Each side of a robot's forearm has an open pocket with a belt drive or cable plugs in it. We want one cover that fits both sides, 800 a year.

The pocket is an oblong: two half circles of 52 mm radius, centres 240 mm apart. A flat rim round it reaches out to about 74 mm from the same centres. With x from the first centre along the pocket, M4 threads, 10 mm deep, stand at (−61, 0), (301, 0), (40, ±61) and (200, ±61).

Parts in the pocket stand up to 16.3 mm above the rim. Fitters seal the joint with liquid gasket and take the cover off for belt service. Drips and paint mist land on it, and now and then it is knocked against a fixture. Nothing limits its height, but the forearm should stay slim.

A cover that gets knocked and must seal again after service wants a stiff, flat edge. Sand-cast A356 gives that, and at 800 a year it avoids the cost of a die or a deep-drawing tool.

It is 380 by 140 mm and stays inside the forearm's rim by about 4 mm. The top is 22 mm high and 4 mm thick, which leaves 18 mm inside, 1.7 mm above the tallest part. The sides are about 5 mm thick and lean 4°, so the pattern draws easily; the top edge is rounded 7 mm.

The six screws run through bosses of 8 mm radius. These join the side wall and stand on the rim, just outside the pocket's edge, so they take no room from the drive. The screw heads are sunk 5 mm.

Only the sealing face and the holes are machined. The outline is the same about its middle line, so one pattern serves both sides.

The model, in build123d:

```python
"""Wrist cover."""

import math
from collections import namedtuple
from build123d import *

DRAFT = 1.5  # degrees on sand castings
STOCK = 3  # on cast faces that are machined
LEAD = 0.5  # lead-in chamfer of seats and spigots
PITCH = {3: 0.5, 4: 0.7, 5: 0.8, 6: 1, 8: 1.25, 10: 1.5, 12: 1.75, 16: 1.5}  # M16 is the fine thread of cable glands
TAP_DRILL = {3: 2.5, 4: 3.3, 5: 4.2, 6: 5, 8: 6.8, 10: 8.5, 12: 10.2, 16: 14.5}
CLEAR = {3: 3.4, 4: 4.5, 5: 5.5, 6: 6.6, 8: 9, 10: 11, 12: 13, 16: 18}
SIDE_L = 240
CAP_R, CAP_H, CAP_WALL, CAP_SCREW_R, CAP_DRAFT = 70, 22, 4, 61, 4
WAYS = {"+X": (1, 0, 0), "-X": (-1, 0, 0), "+Y": (0, 1, 0), "-Y": (0, -1, 0), "+Z": (0, 0, 1), "-Z": (0, 0, -1)}
Pad = namedtuple("Pad", "face corners cored", defaults=(0,))  # the stock above the face, within an outline
Seat = namedtuple("Seat", "face d depth cored fit", defaults=(0, True))  # a round recess; a fit has a lead-in
Slot = namedtuple("Slot", "face corners depth")  # a blind slot with a lead-in
Groove = namedtuple("Groove", "face d depth width bore")  # an undercut in a bore, its floor at depth
Holes = namedtuple("Holes", "face spots d depth kind head sink", defaults=("plain", 0, 0))  # plain, blind, reamed, reamed blind, tapped or tapped through


def face(way, x=0, y=0, z=0):
    """A plane through a point that looks along an axis. Its x is the piece's x, or points down if it looks along x."""
    return Plane((x, y, z), x_dir=(0, 0, -1) if "X" in way else (1, 0, 0), z_dir=WAYS[way])


def disc(d):
    return [(0, 0, d / 2)]


def runs(corners, inset=0):
    """An outline lies like a belt round circles (x, y, r), anticlockwise; a negative r is an inside corner. Gives its straight runs."""
    circles, out = [(x, y, r - inset) for x, y, r in corners], []
    for (xa, ya, ra), (xb, yb, rb) in zip(circles, circles[1:] + circles[:1]):
        turn = math.atan2(yb - ya, xb - xa) - math.acos((ra - rb) / math.hypot(xb - xa, yb - ya))
        out.append(((xa + ra * math.cos(turn), ya + ra * math.sin(turn)), (xb + rb * math.cos(turn), yb + rb * math.sin(turn))))
    return out


def outline(corners, inset=0, at=Plane.XY):
    if len(corners) == 1:
        x, y, r = corners[0]
        return at * Wire([Edge.make_circle(r - inset, Plane((x, y, 0)))])
    lines, edges = runs(corners, inset), []
    for (a, b), (c, _) in zip(lines, lines[1:] + lines[:1]):
        edges += [Edge.make_line(a, b), Edge.make_tangent_arc(b, Vector(b) - Vector(a), c)]
    return at * Wire(edges)


def slab(corners, low, high, mid=None, edge=(0, 0), inset=0, draft=DRAFT, at=Plane.XY):
    """An outline drawn from low to high, widest at mid and drafted from there, with its lower and upper rim rounded."""
    if mid is None:
        solid = Solid.extrude(Face(outline(corners, inset, at.offset(low))), at.z_dir * (high - low))
    else:
        solid = Solid.make_loft([outline(corners, inset + abs(h - mid) * math.tan(math.radians(draft)), at.offset(h)) for h in sorted({low, mid, high})], True)
    for radius, end in zip(edge, (0, -1)):
        if radius:
            solid = solid.fillet(radius, solid.edges().group_by(Axis(at.origin, at.z_dir))[end])
    return solid


def spun(profile, at=Plane.XY):
    """A profile of (radius, z) turned about z."""
    return at * Solid.revolve(Face(Wire.make_polygon([(r, 0, z) for r, z in profile])), 360, Axis.Z)


def pilot_depth(holes):
    """A blind thread is drilled three pitches deeper."""
    return holes.depth + 3 * PITCH[holes.d] * (holes.kind == "tapped")


def cutter(cut):
    """The room that one machined feature takes out."""
    if isinstance(cut, Pad):
        return [slab(cut.corners, 0, 2 * STOCK, at=cut.face)]
    if isinstance(cut, Slot):
        mouth = Solid.extrude_taper(Face(outline(cut.corners, -LEAD, cut.face)), cut.face.z_dir * -LEAD, 45)
        return [slab(cut.corners, -cut.depth, -LEAD, at=cut.face).fuse(mouth)]
    r = cut.d / 2
    if isinstance(cut, Groove):
        return [slab(disc(cut.d), -cut.depth, cut.width - cut.depth, at=cut.face)]
    if isinstance(cut, Seat):
        mouth = [(r, -LEAD), (r + LEAD, 0)] if cut.fit else []
        return [spun([(0, -cut.depth), (r, -cut.depth), *mouth, (r + LEAD * cut.fit, STOCK), (0, STOCK)], cut.face)]
    profile = [(0, -cut.depth - 0.3 * cut.d * (cut.kind == "blind"))]
    if cut.kind == "tapped":
        profile = [(0, -pilot_depth(cut)), (TAP_DRILL[cut.d] / 2, -pilot_depth(cut)), (TAP_DRILL[cut.d] / 2, -cut.depth)]
    top = [(r, -cut.sink), (cut.head / 2, -cut.sink), (cut.head / 2, 0.1)] if cut.head else [(r, 0.1)]
    hole = spun([*profile, (r, -cut.depth), *top, (0, 0.1)])
    return [hole.moved(cut.face.location * Pos(x, y)) for x, y in cut.spots]


def machine(cuts):
    """Takes the machined features out of the piece that is being built, one after the other."""
    for cut in cuts.values():
        add(cutter(cut), mode=Mode.SUBTRACT)


CAP_SPOTS = [(-CAP_SCREW_R, 0), (SIDE_L + CAP_SCREW_R, 0), *((x, z * CAP_SCREW_R) for x in (40, SIDE_L - 40) for z in (-1, 1))]


def oblong(r):
    return [(0, 0, r), (SIDE_L, 0, r)]


def cap_skin():
    return slab(oblong(CAP_R), -STOCK, CAP_H, -STOCK, (0, 7), draft=CAP_DRAFT)


def cap_room():
    with BuildPart() as room:
        add(slab(oblong(CAP_R - CAP_WALL - 1), -STOCK, CAP_H - CAP_WALL, -STOCK, (0, 3), draft=CAP_DRAFT))
        add([slab([(x, y, 8)], -STOCK, CAP_H, CAP_H) for x, y in CAP_SPOTS], mode=Mode.SUBTRACT)
    return room.part


CAP_CUTS = {
    "sealing face": Pad(face("-Z"), oblong(CAP_R + 3), 2 * CAP_SCREW_R - 22),
    "screws": Holes(face("+Z", z=CAP_H), CAP_SPOTS, CLEAR[4], CAP_H + 1, head=8, sink=5),
}

with BuildPart() as cap:
    add(cap_skin())
    add(cap_room(), mode=Mode.SUBTRACT)
    machine(CAP_CUTS)

result = cap.part
```
